A pull-out frame must come straight out of a cabinet before it may swing about an upright pivot. A roller on the frame is guided under a steel top plate; this part is the wall on the roller's pivot side. Datum: the pivot axis.

- The roller is 22 mm in diameter and runs 4 to 11 mm below the plate.
- Its axis first travels on a straight line 22 mm left of the pivot, from 409 to 43 mm behind it.
- It then moves round the pivot through 70°, on a circle of 48.3 mm radius, and later returns the same way without catching.
- Play between roller and wall: 0.5 mm.
- The roller can press on the wall with 200 N.
- A fixed bush, 18 mm in diameter, hangs from the plate at the pivot.
- Make 3,000 a year.

The wall follows the roller's path at a constant distance, so one bent strip can do the whole job. I take 12 × 3 mm flat bar in S235, bent across its thin side, welded on edge under the top plate and powder coated with it. At 12 mm high it covers the whole roller.

The strip's middle line lies 13 mm from the roller's path: 11 mm of roller, 0.5 mm of play and half the thickness. It starts 428 mm behind the pivot and runs straight for 385 mm. It then curls round the roller's last straight position at 13 mm radius and reverses into a 35.3 mm arc about the pivot for 70°, with a 5 mm tail. With no corner at the mouth, the returning roller is led back into the straight.

The roller pushes about 7.4 mm below the weld. Over some 30 mm of strip, 200 N gives 33 MPa.

CAD program (FreeCAD, mm):

```python
"""Inner track, about the pivot's axis, with the top plate's underside at z = 0.
Straight while the frame is pulled; the wall then goes round the pivot."""

from math import acos, cos, degrees, hypot, radians, sin

import FreeCAD as App
import Part
from FreeCAD import Vector

PLATE = 3
TRACK_PLAY = 0.5
WHEEL_D = 22
FOLLOWER_X = -43
FOLLOWER_Y = -22
TRACK_H, TRACK_END, TRACK_TAIL = 12, 428, 5
TRACK_HALF = WHEEL_D / 2 + TRACK_PLAY + PLATE / 2
FOLLOWER_R = hypot(FOLLOWER_X, FOLLOWER_Y)
FULL_SWING = 70


def polar(radius, angle, center=Vector(0, 0, 0)):
    return center + Vector(radius * cos(radians(angle)), radius * sin(radians(angle)), 0)


def track_side(offset):
    """Points along one side of the wall, from the straight end to the tail, with the middle of each bend."""
    turn = degrees(acos(-FOLLOWER_Y / FOLLOWER_R))
    bend_center = Vector(FOLLOWER_Y, -FOLLOWER_X, 0)
    bend_r = TRACK_HALF + offset
    pivot_r = FOLLOWER_R - bend_r
    start = 180 - turn
    end = start + FULL_SWING
    x = FOLLOWER_Y + bend_r
    return [
        Vector(x, TRACK_END, 0),
        Vector(x, -FOLLOWER_X, 0),
        polar(bend_r, -turn / 2, bend_center),
        polar(pivot_r, start),
        polar(pivot_r, start + FULL_SWING / 2),
        polar(pivot_r, end),
        polar(TRACK_TAIL, end + 90, polar(pivot_r, end)),
    ]


a = track_side(PLATE / 2)
b = track_side(-PLATE / 2)

outline = [
    Part.LineSegment(a[0], a[1]),
    Part.Arc(a[1], a[2], a[3]),
    Part.Arc(a[3], a[4], a[5]),
    Part.LineSegment(a[5], a[6]),
    Part.LineSegment(a[6], b[6]),
    Part.LineSegment(b[6], b[5]),
    Part.Arc(b[5], b[4], b[3]),
    Part.Arc(b[3], b[2], b[1]),
    Part.LineSegment(b[1], b[0]),
    Part.LineSegment(b[0], a[0]),
]
wire = Part.Wire([curve.toShape() for curve in outline])

result = Part.Face(wire).extrude(Vector(0, 0, -TRACK_H))
Part.show(result)
```
